- Closes the open side of a chain case on a robot's leg. The case carries the wheel; the lid takes no wheel load.
- Datum: the wheel's axle, x up the leg, mm.
- Case outline: a band round circles (x, y, radius) (0, 0, 118), (85, 95, 214), (273, −28, 25) and (273, 30, 25), then pressed in by (200, 312, 250).
- Six 10 mm posts, tapped M5, stand outside the outline at (−63, ±105.6), (85, −124), (85, 95.5), (225, −82.3) and (225, 64.1). The lid rests on them.
- The case's wall ends 2 below the lid. A 3 mm foam strip, 8 wide, fills the gap and is glued to the lid.
- Mud, rain, stones; taken off by hand for chain service.
- Yearly need: 40.

The lid only keeps grease in and mud out, so it is a flat sheet of 1.5 mm S235, laser-cut and painted. A flat lid suits the foam, which the six posts hold at 2 mm, a third less than its free thickness.

The outline repeats the case's, with ears of 14 mm over the posts. The screws therefore stay outside the seal and need none of their own. The holes are 5.5 for M5, which leaves room for the welded posts to stray a little.

The edges are rounded to 0.5, because the lid is handled at every chain service; the screw holes stay square. The longest gap between screws is 211 mm, round the axle. Whether the thin sheet keeps the foam tight there is to be tested.

The model, in build123d:

```python
"""Case lid."""

import math
from build123d import *

EDGE_BREAK = 0.5  # the cut edges that a hand meets are brushed to this radius on pieces too large to tumble
LID_T = 1.5
CASE = ((0, 0, 118), (85, 95, 214), (273, -28, 25), (273, 30, 25), (200, 312, -250))  # circles that the case is bent round; x runs up from the axle
CASE_BOSSES_X, CASE_BOSS_D, CASE_EAR_D = (-63, 85, 225), 10, 14  # the lid's screws go into three ribs outside each flank


def sind(angle):
    return math.sin(math.radians(angle))


def cosd(angle):
    return math.cos(math.radians(angle))


def polar(r, angle, centre=(0, 0)):
    return (centre[0] + r * cosd(angle), centre[1] + r * sind(angle))


def wrapped(circles, grow=0, plane=Plane.XY):
    """What a band encloses that runs counter-clockwise round circles (x, y, radius); a negative radius presses it in."""
    rings = [(x, y, r + grow) for x, y, r in circles]
    normals = [math.degrees(math.atan2(b[1] - a[1], b[0] - a[0]) - math.acos((a[2] - b[2]) / math.dist(a[:2], b[:2]))) for a, b in zip(rings, rings[1:] + rings[:1])]
    with BuildSketch(plane) as sketch:
        with BuildLine():
            for k, (x, y, r) in enumerate(rings):
                start, end, after = normals[k - 1], normals[k], rings[(k + 1) % len(rings)]
                sweep_angle = (end - start) % 360 - 360 * (r < 0)
                ThreePointArc(*[polar(r, start + sweep_angle * f, (x, y)) for f in (0, 0.5, 1)])
                Line(polar(r, end, (x, y)), polar(after[2], end, after))
        make_face()
    return sketch.sketch


def flat(shape, t, holes=()):
    """A plate of that outline on z = 0, with round holes (x, y, diameter)."""
    with BuildPart() as plate:
        with BuildSketch():
            add(shape)
            for x, y, d in holes:
                with Locations((x, y)):
                    Circle(d / 2, mode=Mode.SUBTRACT)
        extrude(amount=t, dir=(0, 0, 1))
    return plate.part


def broken(sheet, t, radius, free=lambda edge: True):
    """A piece of sheet t thick with its free cut edges rounded; bolt holes stay square. Radius 0 gives it as the laser cuts it."""
    if not radius:
        return sheet
    with BuildPart() as piece:
        add(sheet)
        normals = {}
        for face in piece.faces():
            for edge in face.edges():
                normals.setdefault(edge, []).append(face.normal_at(edge @ 0.5))
        square = [edge for edge, pair in normals.items() if abs(pair[0].dot(pair[-1])) < 0.5]
        holes = [edge for face in piece.faces() for wire in face.inner_wires() if wire.length < 100 for edge in wire.edges()]
        fillet([edge for edge in square if edge not in holes and abs(edge.length - t) > 0.02 * t and free(edge)], radius)
    return piece.part


def sized(points, d):
    return [(x, y, d) for x, y in points]


def beside_case(x):
    """Where a boss touches each flank of the case at that height."""
    crossings = [point for edge in wrapped(CASE, CASE_BOSS_D / 2).edges() for point in edge.find_intersection_points(Axis((x, 0, 0), (0, 1, 0)))]
    return sorted((x, point.Y) for point in crossings)


CASE_BOSSES = [at for x in CASE_BOSSES_X for at in beside_case(x)]


def case_with_ears():
    with BuildSketch() as shape:
        add(wrapped(CASE))
        with Locations(*CASE_BOSSES):
            Circle(CASE_EAR_D / 2)
    return shape.sketch


edge_break = EDGE_BREAK

result = broken(flat(case_with_ears(), LID_T, sized(CASE_BOSSES, 5.5)), LID_T, edge_break)
```
